Behind a crusher's outlet, loose stones could roll back along the belt and fall into the tail drum. A wall across the belt must stop them. Heights are from the ground, sideways distances from the belt's middle.
- It closes the rear ends of two sloping boards that lead stone onto the belt, and is carried by them. They reach from 660 to 440 mm on each side and up to 1,088.
- Conveyor side plates stand at ±660 mm.
- Belt surface below the wall: 776 high in the middle, 793 at ±440 mm and 799 at its edges, ±521 mm. It moves away from the wall, toward the outlet.
- The wall must never touch the belt.
- A cover begins 11 mm behind the boards' ends.
- Stones up to 100 mm, dust and water.
- Needed: 40 a year.

A flat wall is enough here, because the stones only roll against it. It is cut from 10 mm S235 and welded to the ends of both boards. That thickness leaves 1 mm to the cover behind.

The wall is 1,320 mm wide, the full distance between the side plates, and reaches up to 1,090. So it also closes the hollow ends of the boards, where dirt would otherwise get in.

Its lower edge follows the belt roughly. It is level at 815 between ±440 mm, which leaves 39 mm over the belt's middle and 22 mm at ±440. From there it rises to 850 at the side plates, with 29 mm left over the belt's edges. A straight edge at 815 would come within 16 mm of them.

Large stones are held back. Pieces small enough for the gap lie on a belt that is moving away from the wall, so it carries most of them forward again.

The model, in CadQuery:

```python
"""Skirt end. Keeps stones from rolling back into the tail drum."""

import cadquery as cq

CONVEYOR_HALF = 660
SKIRT_BOARD_T = 10
SKIRT_END_OUTLINE = [(-CONVEYOR_HALF, 1090), (-CONVEYOR_HALF, 850), (-440, 815), (440, 815), (CONVEYOR_HALF, 850), (CONVEYOR_HALF, 1090)]

result = cq.Workplane("YZ").polyline(SKIRT_END_OUTLINE).close().extrude(SKIRT_BOARD_T)
```
